Dirty air in a robot vacuum passes from a floating brush housing into a fixed bay, and the joint must stay tight as the housing moves. From the floor under the robot's centre, x forward, the housing's spout is 76 × 18 mm outside with 5 mm corners, centred at z 36, and ends at x −16. It stands out 5.5 mm from the housing and swings about x 70, z 19, so its end rises 7.4 mm while moving 1.8 mm forward, or drops 4.5 mm. The bay's wall, about 1.9 mm thick and centred at x −31.4, has an opening 78.1 mm wide from z 25.95 up. The opening is open at the top until a cover's rib, 60 mm wide, closes the middle of it at z 46. From behind, a removable container presses a foam seal toward the wall at x −33.9. Suction reaches 2,000 Pa; dust and damp pass through. The year's need is 50,000.

The joint has to follow several millimetres of sideways movement over a gap of only 15 mm, without pushing the brush housing about. Silicone stays soft and sheds damp dirt, and a part like this can be pressed round a mandrel and stripped off it.

It has three zones. The cuff, 1.2 mm thick, is 0.4 mm too small all round, so it grips the spout. The middle is one outward fold, standing out 4.5 mm. Its wall is 0.7 mm measured square to the duct, but its sides slant, so the silicone itself is about 0.55 mm thick. Its wall measures about 13.6 mm along the fold. At the top of the swing its ends are up to 15.2 mm apart, along the upper side, so the silicone stretches by about 12% there, which it bears easily. The far end is a stiff ring with a 1.9 mm groove between two flanges. It slides down into the wall's opening from above and needs no fastener. The rear flange gives the container's seal a face to press on, backed by the wall and, along the middle of the top, by the cover's rib. Between rib and wall the stiff ring alone bridges about 9 mm on each side.

The part in CadQuery (millimetres):

```python
"""Bellows."""

import cadquery as cq

THROAT_Z, THROAT_W, THROAT_H, THROAT_X, BELLOWS_WALL = 36, 76, 18, -16, 1.2
SEAT_X = -31.4
FRONT_VIEW = "YZ"


def throat(more, x):
    outline = cq.Sketch().rect(THROAT_W + 2 * more, THROAT_H + 2 * more).vertices().fillet(5 + more)
    return outline.moved(cq.Location((0, THROAT_Z, x)))


FOLD_WALL, FOLD, GROOVE_HALF, FLANGE_T, FLANGE_H = 0.7, 4.5, 0.95, (1.55, 1.4), (3.7, 3)
SEAL_FACE_X, FLANGE_X = SEAT_X - GROOVE_HALF - FLANGE_T[0], SEAT_X + GROOVE_HALF + FLANGE_T[1]
BELLOWS_RINGS = [  # x, how far it stands off the throat, and its wall, both measured square to x: a cuff, a thin fold, and a stiff ring in the seat
    (THROAT_X + 5, -0.4, BELLOWS_WALL), (THROAT_X - 0.5, -0.4, BELLOWS_WALL), (THROAT_X - 1.2, 0.3, FOLD_WALL), ((THROAT_X + FLANGE_X) / 2, FOLD, FOLD_WALL),
    (FLANGE_X + 1.2, 0.3, FOLD_WALL), (FLANGE_X, -0.5, BELLOWS_WALL + 0.5), (SEAL_FACE_X, -1.3, BELLOWS_WALL + 1.3)]


def make_bellows():
    outside, inside = (
        cq.Workplane(FRONT_VIEW)
        .placeSketch(*[throat(off + side * wall, x) for x, off, wall in BELLOWS_RINGS])
        .loft(ruled=True)
        for side in (1, 0)
    )
    # the container's seal presses this flange on the wall
    seal_flange = cq.Workplane(FRONT_VIEW).placeSketch(throat(FLANGE_H[0], SEAL_FACE_X)).extrude(FLANGE_T[0])
    flange = cq.Workplane(FRONT_VIEW).placeSketch(throat(FLANGE_H[1], SEAT_X + GROOVE_HALF)).extrude(FLANGE_T[1])
    return outside.union(seal_flange).union(flange).cut(inside)


result = make_bellows()
```
